If a cylinder overruns, its piston must land on something soft. Please design that buffer; one goes at each end of the tube, 720 a year in all.

It sits in a 56 mm bore, 22 mm deep, on a flat metal face. At the far end the bore steps down to 50 mm, and the buffer must not slip through. The piston's face there is 49 mm in diameter. Parts up to 38 mm in diameter move through the middle and must not rub in normal running.

The worst landing presses with 9 kN, and the buffer may give 8 mm at most. It must spring back, keep its place without glue and live with grease. A landing is a fault, not a daily event.

The buffer has to be soft, tough and greaseproof. Polyurethane of 95 Shore A does this, and at 720 a year a small injection mould saves turning each one.

It fills the 22 mm depth. A 55.7 mm rim, 3 mm thick, centres it on the metal face. Above the rim it tapers from 52.5 to 51 mm. Squeezed polyurethane keeps its volume, so it needs somewhere to go: the taper leaves 1.75 to 2.5 mm all round for it to bulge. The 51 mm top is still wider than the 50 mm bore, so the buffer stays captive without glue.

The hole is 40 mm at the rim and 40.4 at the top, at least 1 mm clear of the moving parts all round until a landing squeezes it. Both tapers let it leave the mould, which parts on the wide face. I estimate 1.8 kN/mm, so 9 kN gives 5 mm. That must be tested.

CAD program (CadQuery, mm):

```python
"""Stop ring. The buffer. It lies on the flat metal face, at z = 0, under the step of the 56 mm bore; its rim centres it, and its cone leaves it room to bulge."""

import cadquery as cq

REGISTER_D = 56
STOP_T, STOP_RIM, STOP_BORE, STOP_FOOT_D, STOP_TOP_D = 22, 3, 40, 52.5, 51  # polyurethane buffer, 95 Shore A: about 1.8 kN a mm, solid at 13


def half_section(corners):
    """To be revolved about Z. It starts inside at the low end, and runs out, up and back in."""
    return cq.Workplane("XZ").polyline([(d / 2, z) for d, z in corners]).close()


STOP_RING = [(STOP_BORE, 0), (REGISTER_D - 0.3, 0), (REGISTER_D - 0.3, STOP_RIM), (STOP_FOOT_D, STOP_RIM + 2), (STOP_TOP_D, STOP_T), (STOP_BORE + 0.4, STOP_T)]

result = half_section(STOP_RING).revolve(360, (0, 0, 0), (0, 1, 0))
```
